Sealed ball bushes of 30 mm bore run all day along this piece, one on each side of a gym machine, guiding a barbell. Its ends stand in two sockets bored 30.1 mm and 55 mm deep, whose floors are 2076 mm apart, give or take a few millimetres of welding error; two M8 screws in each socket press on it from the sides. A heavily loaded, parked bar pulls it forward with up to 0.7 kN, at worst halfway up. Sweat and cleaning fluid reach it, and 600 are needed a year.

Balls running on steel need a hard, ground surface, and sweat calls for plating. Both come ready-made in 30 mm linear shafting: about 60 HRC, ground to h6 and chromed. It only has to be sawn to length.

The skin is too hard to drill or tap economically, and the socket screws make that unnecessary, so there are no holes or steps. At 2070 mm long, it leaves about 6 mm free in the upper socket for errors in the frame and still has 49 mm of hold there.

On the free span of 1966 mm, 0.7 kN at the middle bends it to about 130 MPa. It gives by up to 14 mm, which is acceptable for a parked bar under overload. A 15 degree lead-in, 1.8 mm long, is ground on each end so that the bushes' seals and balls go on undamaged.

The part in OpenSCAD (millimetres):

```openscad
// Guide rod.

$fn = 96;

lead_in = 1.8;     // ground on the ends of rods and bar, for the seals and bushes that go over them
lead_angle = 15;
rod_d = 30;
rod_l = 2070;      // stands in the lower socket; the upper one takes up 5 mm of error in the welded frame

module guide_rod(d, length) {
    tip = d / 2 - lead_in * tan(lead_angle);
    rotate_extrude()
        polygon([
            [0, 0],
            [tip, 0],
            [d / 2, lead_in],
            [d / 2, length - lead_in],
            [tip, length],
            [0, length]
        ]);
}

guide_rod(rod_d, rod_l);
```
